- Catches what leaks through the hinge seam across a vehicle's deck, and keeps it off the electrics below.
- Datum: the seam, on the vehicle's centre line, in mm. x forward, y sideways.
- Above: a steel strip under the seam with edges at x = -24 and +26, pierced by screw holes. Water also drips from its edges.
- A rib 4 thick hangs from the strip under the seam and ends 24 below it. The part is joined to this rib.
- The electrics lie inside a low dam whose outer faces are at y = ±206.5. Water may fall anywhere beyond it, up to the side ribs at ±279.
- Cables run from 34 below the strip's underside.
- Load: a spilt drink. 50 a year.

Water creeps along the underside of a strip and drips from its edges, so the channel has to be wider than the strip and not just wider than the seam. At 76 outside it is 73 inside, and the strip's edges lie 12.5 and 10.5 mm within its walls.

It is a plain U of 1.5 mm DC01, laser-cut and bent twice. The floor sits against the rib's lower edge, where it is welded, and the rib divides it into two channels. The walls rise 12.5 above the floor and leave 11.5 mm open under the strip. The underside is 25.5 below the strip, above the cables.

Both ends stay open. A length of 520 carries them to y = ±260, 53 mm beyond the dam and 19 short of the side ribs, so the water falls where it does no harm. The channel lies level, so a film of water stays in it until it dries. It is painted with the deck frame.

The part in FreeCAD (millimetres):

```python
"""Gutter. Its origin is under the hinge rib."""

import FreeCAD as App
import Part
from FreeCAD import Vector

SKIN = 1.5
GUTTER_W, GUTTER_H, GUTTER_L = 76, 14, 520  # under the hatch's hinge seam; it ends outside the dam


def long_edges(shape, z):
    """Edges along the whole gutter at height z."""
    return [e for e in shape.Edges if abs(e.Length - GUTTER_L) < 1e-4 and abs(e.CenterOfMass.z - z) < 1e-4]


gutter = Part.makeBox(GUTTER_W, GUTTER_L, GUTTER_H, Vector(-GUTTER_W / 2, -GUTTER_L / 2, -SKIN))
channel = Part.makeBox(
    GUTTER_W - 2 * SKIN, GUTTER_L + 2, GUTTER_H, Vector(-GUTTER_W / 2 + SKIN, -GUTTER_L / 2 - 1, 0)
)
gutter = gutter.cut(channel)

# bends: the inner radius is one thickness
gutter = gutter.makeFillet(2 * SKIN, long_edges(gutter, -SKIN))
gutter = gutter.makeFillet(SKIN, long_edges(gutter, 0))

result = gutter
Part.show(result)
```
